- Job: join a robot's rolling forearm to a tool head that tilts between two arms. One is needed per robot, 3,000 a year.
- Datum: the centre of the tilt axis.
- Forearm: flat joint 148 mm behind; six M8 screws at (±58, ±38) and (0, ±46), two 6 mm dowels at (30, 42) and (−30, −42), across and up.
- Head: fills +33 to −35 mm across, and ±36 mm at its round collar, 50 to 76 mm from the axis; tilts ±120°, and reaches 70 mm behind the axis.
- Its bearings: a crossed roller bearing, 65 mm outside, at +41 to +51; a 38 mm sleeve at −37 to −50.
- Two input shafts run forward at ±52 mm. Ball bearings (32 mm at +52, 28 mm at −52) sit by the joint; needle bearings (26 and 23 mm) start 51 and 37 mm behind the axis.
- Peak torque: 90 N m about the tilt axis, 220 N m about the forearm. Gears run in oil.

Six bearing and sleeve seats decide the material. Warmed by 30 K, an aluminium arm would open 12 × 10⁻⁶ × 65 × 30 = 0.02 mm round the crossed roller bearing, and the fit is only 0.01 mm tight. Ductile iron grows nearly like the rings. Its outline is sand-cast, with a core between the arms.

The arms stand 72 mm apart, which leaves 2 mm on each side of the head's body. Its wider collar swings round outside both hubs; it keeps 1 mm from the near arm's face, and the far arm's inner face leans away from it above and below. The gap's floor is 114 mm behind the axis, well clear of the head's 70 mm.

Both seats of the tilt axis are bored from one side in one set-up, so they line up. Each input shaft's bore is stepped from the joint face, widest first, so its bearings go in from there.

Six M8 screws at about 22 kN hold 0.12 × 22 × 0.369 m = 970 N m by friction, against 220. The dowels only place the joint. A reamed hole in the near arm takes an 8 mm stop pin, 25 mm from the axis, for the head.

The model, in build123d:

```python
"""Fork."""

import functools
import math
from typing import NamedTuple
from build123d import *

X, Y, Z, BACK, NEAR, DOWN = (1, 0, 0), (0, 1, 0), (0, 0, 1), (-1, 0, 0), (0, -1, 0), (0, 0, -1)


def on(point, out, spin=0):
    """A frame on a face: z points out of it."""
    return Plane(point, x_dir=Y if out[0] else Z if out[1] else X, z_dir=out).location * Rot(0, 0, spin)


def polar(radius, angle, centre=(0, 0)):
    return centre[0] + radius * math.cos(math.radians(angle)), centre[1] + radius * math.sin(math.radians(angle))


def evenly(count, first=0):
    return [first + 360 * k / count for k in range(count)]


def ring(centre, out, radius, angles):
    return [tuple((on(centre, out) * Pos(*polar(radius, a))).position) for a in angles]


def mirrored(half):
    """An outline that is symmetric across its second axis, from the corners of one side."""
    return [*half, *[(-p[0], *p[1:]) for p in reversed(half) if p[0]]]


class Holes(NamedTuple):
    at: list  # mouths
    out: tuple  # normal of the face that they enter
    d: float  # major diameter if tapped
    depth: float
    kind: str = "drilled"  # tapped, fine (pitch 1), reamed


class Seat(NamedTuple):
    at: list
    out: tuple
    steps: list  # (diameter, depth), widest first
    groove: tuple = ()  # for a circlip: diameter, depth of its lower flank, width
    pressed: tuple = ()  # numbers of the inner steps that take a ring, and so have a lead-in


class Reducer(NamedTuple):
    """z runs from the case's mounting face to the output."""
    outer: float
    flange: float
    pilot: float
    back: float
    carrier: float
    output: float
    case_r: float
    case_screw: float
    case_grip: float
    output_r: float
    output_screw: float
    output_angles: list
    hollow: float


SHOULDER_X = 150
SHOULDER_Z = 445
LOWER_ARM = 700
ELBOW_UP = 115
FLANGE_X = 85
LEAD_IN = 0.5
TIGHT = 0.03
SNUG = 0.01
PITCH = {3: 0.5, 4: 0.7, 5: 0.8, 6: 1, 8: 1.25, 10: 1.5, 12: 1.75, 16: 2}
BEARING = {"6000": (10, 26, 8), "6001": (12, 28, 8), "6002": (15, 32, 9), "6201": (12, 32, 10), "6300": (10, 35, 11), "6805": (25, 37, 7),
           "61814": (70, 90, 10), "71916": (80, 110, 16), "71917": (85, 120, 18), "tilt": (40, 65, 10), "flange": (30, 55, 10),
           "NK1816": (18, 26, 16), "NK1516": (15, 23, 16), "HK1516": (15, 21, 16), "HK1512": (15, 21, 12)}
SEAT = {size: outside - SNUG for size, (_, outside, _) in BEARING.items()}  # the bores that grip the outer rings
SEAT |= {size: BEARING[size][1] - 2 * TIGHT for size in ("71916", "71917")}  # the aluminium nose is warmed to take these, and grips them up to 60 C
SEAT |= {size: BEARING[size][1] - 0.024 for size in ("NK1816", "NK1516", "HK1516", "HK1512")}  # N6: the fit alone holds a needle bearing's ring
SEAL = {1: (60, 80, 8), 4: (100, 120, 12), 5: (48, 58, 4), 6: (50, 58, 4), "Pivot": (28, 37, 4), "Tube": (25, 32, 4), "Shaft": (15, 21, 3)}
CIRCLIP = {28: (29.4, 1.2, 1.3, 2.9), 32: (33.7, 1.2, 1.3, 3.2), 110: (112.3, 2.5, 2.65, 4)}  # DIN 472, the last a snap ring SB: groove, thickness, slot, width
PIN_GRIP = 0.02
DOWEL, DOWEL_SUNK = (6, 30), 10  # they guide nose and wrist before journals and teeth enter
ELBOW = Reducer(159, 20, 133, 34, 112, 33, 73, 6, 14, 45, 8, [a + b for a in evenly(3, 60) for b in (-27, -9, 9, 27)], 19)
SHOULDER_Y = -126
DRUM_R = 115
ARM_PARTING = -174
HUB_2_R = 101
HUB_3_R = 67
HOUSING_FRONT = 138
ELBOW_Y = -138
NOSE_DOWELS = [(-99, 115), (99, 92)]
HOUSING_DOWELS = Holes([(HOUSING_FRONT, y, z) for y, z in NOSE_DOWELS], X, DOWEL[0] - PIN_GRIP, DOWEL_SUNK + 1, "reamed")
NOSE_R = 76
NOSE_END = 291
JOINT_X = -148
WRIST_SECTION = mirrored([(0, -55, 300), (69, -49, 14), (77, 0, 100), (69, 49, 14), (0, 55, 300)])
WRIST_SCREWS = [(y, s * z) for s in (-1, 1) for y, z in ((-58, 38), (0, 46), (58, 38))]
PINION_Y = 52
WRIST_DOWELS = [(30, 42), (-30, -42)]
GAP, NEAR_GAP, GAP_X, CAP_Y, LID_Y, NEAR_R, FAR_R = 35, 37, -114, -88, 86, 47, 58
NEAR_ARM = [(JOINT_X + 8, 76, 68, 51), (-100, 71, 62, 49), (-20, 68, 57, 45)]  # x, outer face at the middle and at the edge, half height
FAR_ARM = [(JOINT_X + 8, 36, 74, 50), (-98, 40, 75, 50), (-80, 43, 83, 52), (-4, 54, 84, 56)]  # x, inner face at the edge, outer face, half height
CROTCH, CROTCH_R = [(GAP_X - 1, 0.93, 0.98), (GAP_X + 20, 0.85, 0.88)], 16  # x, and the share of the joint section's width and height; radius of the blend between the arms
FORK_RIB = [(-136, -60), (-136, -74), (-25, CAP_Y + 2), (-25, -60)]
NEEDLE, NEEDLE_AT, LOCATING, INPUT_HUB = {5: "NK1816", 6: "NK1516"}, {5: 51, 6: 37}, {5: "6002", 6: "6001"}, 144
PINION_ROOM = {5: (25.25, 112.5), 6: (22, 128)}  # its floor backs the pinion while the ball bearing is pressed on
PINION_SEATS = [Seat([(JOINT_X, y, 0)], BACK,
                     [(SEAT[LOCATING[n]], -JOINT_X - INPUT_HUB + BEARING[LOCATING[n]][2]), (BEARING[NEEDLE[n]][1] + 0.5, -JOINT_X - NEEDLE_AT[n] - 18), (SEAT[NEEDLE[n]], -JOINT_X - NEEDLE_AT[n]), PINION_ROOM[n]],
                     (CIRCLIP[clip][0], 4.05, CIRCLIP[clip][2]), (2,)) for n, y, clip in ((5, PINION_Y, 32), (6, -PINION_Y, 28))]
HUB_RECESS = Seat([(JOINT_X, 0, 0)], BACK, [(62, 24)])
FORK_TAPS = Holes([(JOINT_X, y, z) for y, z in WRIST_SCREWS], BACK, 8, 19, "tapped")
FORK_DOWELS = HOUSING_DOWELS._replace(at=[(JOINT_X, y, z) for y, z in WRIST_DOWELS], out=BACK)
FORK_PORTS = [Holes([(0, -57, -NEAR_R)], DOWN, 10, 20, "fine"), Holes([(JOINT_X + 14, 16, -53.5)], DOWN, 10, 32, "fine")]
CLAMP_RELIEF = 0.3
TILT_RING_Y = 51
TILT_PRESSER = (87, 58, 6.5)
FAR_SEAT = Seat([(0, LID_Y, 0)], Y, [(100, 29), (TILT_PRESSER[0], LID_Y - TILT_RING_Y + CLAMP_RELIEF), (SEAT["tilt"], 45), (SEAL[5][1], 53)], pressed=(1, 2, 3))
TILT_PRESSER_TAPS = Holes(ring((0, TILT_RING_Y - CLAMP_RELIEF, 0), Y, 38, evenly(10, -90)[1:]), Y, 3, 8, "tapped")
PIVOT_SEAT = 38
PIVOT_COLLAR = 50
NEAR_SEAT = Seat([(0, CAP_Y, 0)], NEAR, [(60, 8), (58.5, -CAP_Y - PIVOT_COLLAR), (PIVOT_SEAT, 1 - CAP_Y - NEAR_GAP)], pressed=(2,))
LID_TAPS = Holes(ring((0, LID_Y, 0), Y, 54, evenly(8, 22.5)), Y, 4, 9, "tapped")
TILT_NEAR = 35
TILT_R = 38
TILT_NOSE_R = 32.5
STOP_R = 25
TILT_STOP = (8, 18)
TILT_STOP_HOLE = Holes([(STOP_R, -PIVOT_COLLAR, 0)], NEAR, TILT_STOP[0] - PIN_GRIP, PIVOT_COLLAR - NEAR_GAP + 1, "reamed")
FLANGE_D = 50
ZERO_MARKS = {axis: [Holes([at], out, 4, 4, "reamed") for at in pair] for axis, out, pair in (
    (2, X, [(SHOULDER_X + DRUM_R - 1, SHOULDER_Y + 8, SHOULDER_Z), (HUB_2_R, ARM_PARTING, 0)]),
    (3, Z, [(0, ARM_PARTING, LOWER_ARM + HUB_3_R), (0, ELBOW_Y + 8, ELBOW.outer / 2 + 3)]),
    (4, Y, [(NOSE_END - 8, NOSE_R - 1, ELBOW_UP), (NOSE_END + 5.5, NOSE_R - 1.5, 0)]),
    (5, DOWN, [(0, -NEAR_GAP - 5, -NEAR_R - 1), (0, 10 - TILT_NEAR, 1 - TILT_R)]),
    (6, Z, [(46, 0, TILT_NOSE_R)]))}
ZERO_MARKS[6].append(ZERO_MARKS[6][0]._replace(at=[(0, FLANGE_D / 2, FLANGE_X - 4)], out=Y))


def outline(corners):
    """A flat face from corners (x, y) or (x, y, radius)."""
    points, runs = [Vector(c[0], c[1]) for c in corners], []
    for k, (corner, p) in enumerate(zip(corners, points)):
        if len(corner) < 3:
            runs.append([p])
            continue
        a, b = (points[k - 1] - p).normalized(), (points[(k + 1) % len(points)] - p).normalized()
        half, r = math.acos(a.dot(b)) / 2, corner[2]
        runs.append([p + a * (r / math.tan(half)), p + (a + b).normalized() * (r / math.sin(half) - r), p + b * (r / math.tan(half))])
    edges = []
    for run, after in zip(runs, runs[1:] + runs[:1]):
        edges += [Edge.make_three_point_arc(*run)] if len(run) > 1 else []
        edges.append(Edge.make_line(run[-1], after[0]))
    face = Face(Wire(edges))
    return face if face.normal_at().Z > 0 else -face


def oblong(x0, x1, y0, y1, r):
    return [(x0, y0, r), (x1, y0, r), (x1, y1, r), (x0, y1, r)]


def inset(corners, by):
    """The outline with every side moved inward."""
    points = [Vector(c[0], c[1]) for c in corners]
    hand = math.copysign(1, sum(p.cross(q).Z for p, q in zip(points, points[1:] + points[:1])))
    moved = []
    for k, (corner, p) in enumerate(zip(corners, points)):
        a, b = (p - points[k - 1]).normalized(), (points[(k + 1) % len(points)] - p).normalized()
        q = p + Vector(-a.Y - b.Y, a.X + b.X) * (hand * by / (1 + a.dot(b)))
        moved.append((q.X, q.Y, *[max(r - by * math.copysign(1, hand * a.cross(b).Z), 1) for r in corner[2:]]))
    return moved


def at_x(x):
    return Plane.YZ.offset(x)


def at_z(z):
    return Plane.XY.offset(z)


def prism(corners, level, start, end):
    return Solid.extrude(level(start) * outline(corners), level(end).origin - level(start).origin)


def lofted(level, sections, ruled=True):
    return Solid.make_loft([level(at) * outline(corners).outer_wire() for at, corners in sections], ruled)


def turned(profile):
    """A body of revolution about z from corners (radius, z)."""
    return Solid.revolve(Plane.XZ * outline(profile), 360, Axis.Z)


def rod(d, start, end):
    return Solid.make_cylinder(d / 2, end - start, at_z(start))


def steps(start, lengths):
    """Corners (radius, z) along steps of (diameter, end)."""
    ends = [start, *[end for _, end in lengths]]
    return [(d / 2, z) for (d, _), a, b in zip(lengths, ends, ends[1:]) for z in (a, b)]


def pitch_of(holes):
    return {"tapped": PITCH.get(holes.d), "fine": 1}.get(holes.kind, 0)


def pilot_of(holes):
    """Diameter, depth and point length of the drill that comes first."""
    if holes.kind == "reamed":
        d, depth = round(holes.d, 1) - (0.25 if holes.d > 13 else 0.2), holes.depth + 1
    else:
        d, depth = round(holes.d - pitch_of(holes) + 0.001, 1), holes.depth + 3 * pitch_of(holes)
    return d, depth, 0 if d > 20 else 0.3 * d


def machine(*features):
    """Cuts seats and holes into the part that is being built."""
    tools = []
    for f in features:
        if isinstance(f, Seat):
            wall = [(r, -z) for r, z in steps(0, f.steps)]
            for k in reversed(f.pressed):
                (r, z), size = wall[2 * k], inner_lead_in(f, k)
                wall[2 * k:2 * k + 1] = [(r + size, z), (r, z - size)]
            r = wall[0][0]
            mouth = [(r + LEAD_IN, 1), (r + LEAD_IN, 0), (r, -LEAD_IN)] if has_lead_in(f) else [(r, 1)]
            tool = turned([(0, 1), *mouth, *wall[1:], (0, wall[-1][1])])
            if f.groove:
                tool += rod(f.groove[0], -f.groove[1], f.groove[2] - f.groove[1])
        else:
            d, depth, point = pilot_of(f)
            wall = [(f.d / 2, 0.5), (f.d / 2, -f.depth)] + ([(d / 2, -f.depth), (d / 2, -depth)] if depth > f.depth else [])
            tool = turned([(0, 0.5), *wall, (0, -depth - point)])
        tools += [on(p, f.out) * tool for p in f.at]
    add(tools, mode=Mode.SUBTRACT)


def has_lead_in(seat):
    return seat.steps[0][0] > 20 and (seat.steps[0][1] > 2 or 1 in seat.pressed)


def inner_lead_in(seat, k):
    return min(LEAD_IN, 0.4 * (seat.steps[k - 1][0] - seat.steps[k][0]))


@functools.cache
def fork_skin():
    with BuildPart() as skin:
        necks = [(x, [(y * wide, z * high, r) for y, z, r in WRIST_SECTION]) for x, wide, high in CROTCH]
        add(lofted(at_x, [(JOINT_X, WRIST_SECTION), (JOINT_X + 10, inset(WRIST_SECTION, 0.3)), *necks]))
        add(prism(oblong(GAP_X, 0, -NEAR_GAP - 1, GAP + 5, CROTCH_R), at_z, -FAR_R, FAR_R), mode=Mode.SUBTRACT)
        add(lofted(at_x, [(x, [(-NEAR_GAP, -h, 5), (-edge, 1 - h, 8), (-mid, 0, 80), (-edge, h - 1, 8), (-NEAR_GAP, h, 5)]) for x, mid, edge, h in NEAR_ARM], ruled=False))
        add(lofted(at_x, [(x, [(GAP + 0.5, -16, 20), (inner, -h, 5), (outer - 6, 1 - h, 9), (outer, 0, 80), (outer - 6, h - 1, 9), (inner, h, 5), (GAP + 0.5, 16, 20)]) for x, inner, outer, h in FAR_ARM]))
        add(on((0, 0, 0), NEAR) * turned([(0, NEAR_GAP), (NEAR_R + 1, NEAR_GAP, 2), (NEAR_R, 65, 4), (38, 70, 2), (37, 78, 2), (34, 79), (33.5, -CAP_Y), (0, -CAP_Y)]))
        add(on((0, 0, 0), Y) * turned([(0, GAP), (49, GAP, 3), (52, 55, 3), (FAR_R + 1, 56, 3), (FAR_R, LID_Y), (0, LID_Y)]))
        add(lofted(at_z, [(-6, inset(FORK_RIB, 2)), (0, FORK_RIB), (6, inset(FORK_RIB, 2))]))
    return skin.part


with BuildPart() as fork:
    add(fork_skin())
    machine(FAR_SEAT, NEAR_SEAT, *PINION_SEATS, HUB_RECESS, FORK_TAPS, FORK_DOWELS, LID_TAPS, TILT_PRESSER_TAPS, TILT_STOP_HOLE, *FORK_PORTS, ZERO_MARKS[5][0])

result = fork.part
```
